A thin push tube drives the thumb of a therapy glove. It needs a guide ahead of it that also fixes the thumb's longest stroke.

Measured rearward from the floor of the adjuster's bore, which holds the guide:

- The adjuster's bore is 4.6 mm wide and 45 mm deep.
- With the thumb straight, the front of a stop collar on the push tube stands at 192.5 mm.
- After 40 mm of travel the collar must meet a plastic bush on the guide's rear end. The bush reaches 5.5 mm beyond that end; its socket is 4.4 mm wide.
- The push tube, 3.5 mm in diameter, slides inside.
- The collar strikes with up to 66 N.

Dry, indoor use. We need 300 a year.

The stroke sets the length: 192.5 - 40 - 5.5 = 147 mm. Drawn brass tube comes in the right section, so the only work is to cut it.

An outside diameter of 4.5 mm leaves 0.05 mm a side for adhesive in the adjuster and presses into the bush with 0.1 mm of interference. A wall of 0.3 mm leaves a bore of 3.9 mm, which clears the push tube by 0.2 mm a side; the bush does the close guiding.

The thin wall is enough. The section is 4 mm², so 66 N gives 17 MPa. Some 102 mm stand free of the adjuster. Even as a cantilever with nothing to steady its end, that length buckles only at π² x 110,000 x 8.8 / (4 x 102²) = 230 N.

The model, in CadQuery:

```python
"""Thumb guide tube."""

import cadquery as cq

THUMB_STROKE = 40
BOX_X1 = 368
BEND_R = 2
ACTUATOR_L = 168
COUPLING_FRONT = 19
GUIDE_TUBE_D, GUIDE_TUBE_WALL = 4.5, 0.3
BUSH_LAND = 5.5
COLLAR_T = 8
ADJUSTER_L = 57
ADJUSTER_HEAD_L = 12
ADJUSTER_SHANK_L = ADJUSTER_L - ADJUSTER_HEAD_L
E_CLIP_GROOVE = (1.5, 2.5)
BULKHEAD_T = 20
BULKHEAD_X = BOX_X1 - BEND_R - 1 - BULKHEAD_T / 2
ADJUSTER_X = BULKHEAD_X - BULKHEAD_T / 2 - E_CLIP_GROOVE[1]  # drawn right out
GUIDE_FLOOR_X = ADJUSTER_X + ADJUSTER_SHANK_L


def stop_x(travel):
    """Where the stop collar's front is after that travel, if it is set back against the coupling."""
    return ACTUATOR_L + COUPLING_FRONT + COLLAR_T + travel


def guide_length(travel):
    return GUIDE_FLOOR_X - stop_x(travel) - BUSH_LAND


d = GUIDE_TUBE_D
wall = GUIDE_TUBE_WALL
length = guide_length(THUMB_STROKE)

result = cq.Workplane("XY").circle(d / 2).circle(d / 2 - wall).extrude(length)
```
